- Ties a thin formed cover down to a base plate, at one of four places.
- The cover is 2 mm ABS V0. Its flat underside is 40 mm above the plate's top face, which is the datum, and stays flat for 9 mm around the post's axis.
- The plate is 4 mm thick, with a 4.5 mm hole on the axis. The cover is fastened from below, and nothing may show on top.
- Load: someone lifts that end of the machine by the cover, about 30 N of pull on each post.
- Mains parts share the space, so the material must not feed a flame.
- The cover comes off for service now and then.
- 1,200 a year, with no money for a mould.

With nothing allowed to show on top, the post has to hang from the underside of the roof. I make it of the same ABS V0 as the cover, so that solvent cement joins the two and the flame rating is kept.

It is a plain cylinder, 12 mm across and 40 mm long, turned from rod. The cemented end has 113 mm², so 30 N is under 0.3 MPa. At 12 mm it stays well inside the flat part of the roof.

The lower end has a 2.8 mm hole, 14 mm deep, for a 3.5 × 13 mm tapping screw. Through the 4 mm plate the screw enters by 9 mm, which leaves 5 mm for chips. The foot's outer edge has a 0.5 mm chamfer.

CAD program (CadQuery, mm):

```python
"""Motor cover post."""

import cadquery as cq

LEAD_IN = 0.5
FOOT_H, PLATE_T = 5, 4
PLATE_Z = FOOT_H + PLATE_T
COVER_WALL = 2
MOTOR_WING_Z = 51
POST_D, POST_PILOT, POST_DEEP = 12, 2.8, 14

roof_z = MOTOR_WING_Z

post = (
    cq.Workplane("XY")
    .circle(POST_D / 2)
    .extrude(roof_z - COVER_WALL - PLATE_Z)
    .faces("<Z")
    .chamfer(LEAD_IN)
    .cut(cq.Workplane("XY").circle(POST_PILOT / 2).extrude(POST_DEEP))
)

result = post
```
